- Pivot pin of a robot finger: it passes the actuator's torque to the next link, and comes out when a finger is changed.
- Datum: middle of the link, along the pivot.
- Actuator: a hollow output 21.9 long, centred, with a bore of 5.01 and a flat 2.01 from the axis.
- Link: a fork 30 wide with its ears 22 apart. Each ear has a 5.1 hole and an outer recess, 16 in diameter and 1.5 deep, with four M2 threads on a circle of 10.5.
- The far recess holds a plate with a flatted hole, which the pin must fill to the outer face.
- Nothing may stand out of the link's sides.
- Torque: 4 N m at peak, both ways, with less than 1° of play each way.
- 120 a year.

Play at a 5 mm pin is magnified at the fingertip, so the fit decides how it is made. The pin is turned from 42CrMo4, hardened, and ground to 4.99 mm, 0.02 under the bore. That is still a push fit, so it comes out by hand. With 0.01 mm left at the flat and 0.01 mm all round, the play is at most about 0.8° each way.

The flat lies 2 mm from the axis and runs 26.2 mm, through the output and the far plate. The last 2.3 mm under the head stay round, where the pin only crosses the ear. Taking the 4.5 mm across the flat as a diameter, 4 N m gives 16 × 4000 / (π × 4.5³) = 224 MPa in shear, which the hardened steel bears.

The head is 1.5 mm thick and just under 16 mm wide, so it lies flush in its recess. Four countersunk M2 screws pass the torque to the ear, at about 190 N each.

The model, in CadQuery:

```python
"""Digit pin. Takes the actuator's torque by its flat and gives it to the link by its head; hardened, and drawn as ground: stock, what is left on each side for grinding, is 0.
z = 0 is the underside of the head, 13.5 from the middle of the link; the pin runs from there towards -z."""

import cadquery as cq

CLEAR = {2: 2.4, 2.5: 2.9, 3: 3.4, 4: 4.5, 5: 5.5, 6: 6.6, 8: 9}
SUNK_HEAD = 2.24  # of the thread's diameter
DIGIT_W = 30
PIN_D = 5
PIN_FLAT = 2
PIN_HEAD, PIN_HEAD_T, PIN_PCD = 16, 1.5, 10.5
PIN_PLAY, PIN_HEAD_PLAY = 0.01, 0.03


def pin_head(stock=0):
    d = PIN_HEAD - PIN_HEAD_PLAY + 2 * stock
    return (
        cq.Workplane("XY")
        .circle(d / 2)
        .extrude(PIN_HEAD_T)
        .faces("<Z")
        .chamfer(0.2 + stock)
        .faces(">Z")
        .workplane(origin=(0, 0, PIN_HEAD_T))
        .polarArray(PIN_PCD / 2, 45, 360, 4)
        .cskHole(CLEAR[2], SUNK_HEAD * 2, 90)
    )


PIN_L, PIN_ROUND_L = DIGIT_W - PIN_HEAD_T, 2.3
stock = 0

d = PIN_D - PIN_PLAY + 2 * stock
flat = (
    cq.Workplane("XY")
    .box(4 - PIN_FLAT - stock, 8, PIN_L - PIN_ROUND_L, centered=(False, True, False))
    .translate((PIN_FLAT + stock, 0, -PIN_L))
)
pin = (
    cq.Workplane("XY")
    .circle(d / 2)
    .extrude(-PIN_L)
    .faces("<Z")
    .chamfer(0.3 + stock)
    .cut(flat)
    .union(pin_head(stock))
)

result = pin
```
